Where a cord channel enters the pedestal of a hand-worked toy arm, four 0.8 mm nylon cords must be held in their lanes and turned toward the arm. Heights are from the table. The lanes lie 5 and 13.5 mm each side of the middle, 8.5 mm up; the cords arrive level and leave on the arm's side at up to 40°, each at 12 N. The guide stands on the channel's floor, whose top is at 4.6 mm. That floor is 1.6 mm thick and has two slots, 4.4 mm across the channel by 2.6 mm along it, centred 9.5 mm each side of the middle. A deck closes the space at 17.2 mm, side walls stand 21 mm from the middle, and 9 mm is free toward the channel from the arm-side face. The cords slide whenever a stick moves. 100,000 a year.

Each cord presses on its hole with up to 2 × 12 × sin 20° = 8 N and slides there all the time, so I choose acetal and round every hole. The plate is 2.4 mm thick. That leaves room for a radius of about 2.6 mm on the arm's side, where the cord turns, and a slight flare on the other. The waist is 1.6 mm, twice the cord.

No screw is needed. Two tabs, 4 × 2.4 mm, drop into the floor's slots, and the top edge at 17 mm leaves 0.2 mm under the deck, so the deck shuts the guide in. Five ribs reach toward the channel, to 8.5 mm from the plate's back, and stiffen the plate between and beside the lanes. They taper from 1.6 to 1.2 mm and get lower as they go.

It is injection moulded and parted at its flat back. The mould's two halves each form part of every eyelet, so no side action is needed.

The model, in CadQuery:

```python
"""Cord guide. Stands where the channel enters the pedestal, shut in between the channel's floor and the deck. Its x runs across the channel, y up from the table and z out along the channel."""

import math
import cadquery as cq

WALL = 1.8
PLAY = 0.2
CORD_HOLE = 1.6
EDGE_R = 2.4
SKIRT_H = 19
TONGUE_Z = 3
TONGUE_TOP = 4.6
GUIDE_T = 2.4
GUIDE_TAB_Y = 9.5
LANES = (-13.5, -5, 5, 13.5)
LANE_Z = 8.5


def sin(angle):
    return math.sin(math.radians(angle))


def cos(angle):
    return math.cos(math.radians(angle))


def eyelet(z0, z1, d=CORD_HOLE, turns=(35, 35)):
    """A cord hole whose wall is rounded from its waist out to both faces, through these angles at most and never tighter than EDGE_R."""
    start = 2
    waist = z0 + (z1 - z0) * sin(turns[0]) / (sin(turns[0]) + sin(turns[1]))
    walls = []
    for z, turn in zip((z0, z1), turns):
        end = math.degrees(math.asin(min(sin(turn), abs(z - waist) / EDGE_R + sin(start))))
        radius = (z - waist) / (sin(end) - sin(start))
        walls.append([(d / 2 + abs(radius) * (cos(start) - cos(a)), waist + radius * (sin(a) - sin(start))) for a in (start, (start + end) / 2, end)])
    lower, upper = walls
    return (
        cq.Workplane("XZ")
        .moveTo(0, z0)
        .lineTo(*lower[2])
        .threePointArc(lower[1], lower[0])
        .threePointArc(upper[1], upper[2])
        .lineTo(0, z1)
        .close()
        .revolve(360, (0, 0), (0, 1))
    )


top = SKIRT_H - WALL - PLAY
guide = (
    cq.Workplane("XY", origin=(0, TONGUE_TOP, 0))
    .box(34, top - TONGUE_TOP, GUIDE_T, centered=(True, False, False))
    .edges("|Z")
    .fillet(1)
)

for x in (-GUIDE_TAB_Y, GUIDE_TAB_Y):
    tab = cq.Workplane("XY", origin=(x, TONGUE_Z - 1, 0)).box(
        4, TONGUE_TOP - TONGUE_Z + 2, GUIDE_T, centered=(True, False, False)
    )
    guide = guide.union(tab)

foot_y0, foot_y1 = TONGUE_TOP + 0.6, top - 0.2
tip_y0, tip_y1 = TONGUE_TOP + 0.8, top - 5
for x in (-16, -9.3, 0, 9.3, 16):
    rib = (
        cq.Workplane("XY", origin=(x, 0, 1))
        .moveTo(0, (foot_y0 + foot_y1) / 2)
        .rect(1.6, foot_y1 - foot_y0)
        .workplane(offset=7.5)
        .moveTo(0, (tip_y0 + tip_y1) / 2)
        .rect(1.2, tip_y1 - tip_y0)
        .loft(ruled=True)
    )
    guide = guide.union(rib)

cord_hole = eyelet(0, GUIDE_T, turns=(50, 12))
for x in LANES:
    guide = guide.cut(cord_hole.translate((x, LANE_Z, 0)))

result = guide
```
